We are making a 5.8 GHz video aerial for a small indoor drone, as a dipole on a coaxial stem. Your part is the lower half of that dipole: a conductor round the cable, a quarter wave long, joined to the cable's braid at its upper end only.

The cable is 1.8 mm over its jacket and must not touch your part below that joint. The braid is fanned out and soldered to it. In assembly the part goes up through an opening 6.9 mm wide. It then sits 32 mm above the board that carries the cable, so every tenth of a gram sways; hard landings give 240 m/s². 10,000 a year.

A quarter wave at 5.8 GHz is 12.9 mm in free air. A thick conductor resonates somewhat short of that, so I start at 12 mm and leave the tuning to a test.

The part has to conduct, take solder and surround a cable, which is what drawn brass tube does as it comes. Sawing to length and tumbling off the burrs is all the work; a turned part would add cost and nothing else.

The tube is 4.5 mm outside with a 0.3 mm wall. Its 3.9 mm bore leaves 1.05 mm all round the 1.8 mm cable, and the outside passes the 6.9 mm opening freely. It weighs 0.4 g, so a hard landing puts 0.1 N on the stem.

The part in CadQuery (millimetres):

```python
"""Antenna sleeve."""

import cadquery as cq

SLEEVE_D = 4.5
SLEEVE_WALL = 0.3
SLEEVE_L = 12
outer = SLEEVE_D
inner = SLEEVE_D - 2 * SLEEVE_WALL
z = 0
length = SLEEVE_L

result = (
    cq.Workplane("XY")
    .workplane(offset=z)
    .circle(outer / 2)
    .circle(inner / 2)
    .extrude(length)
)
```
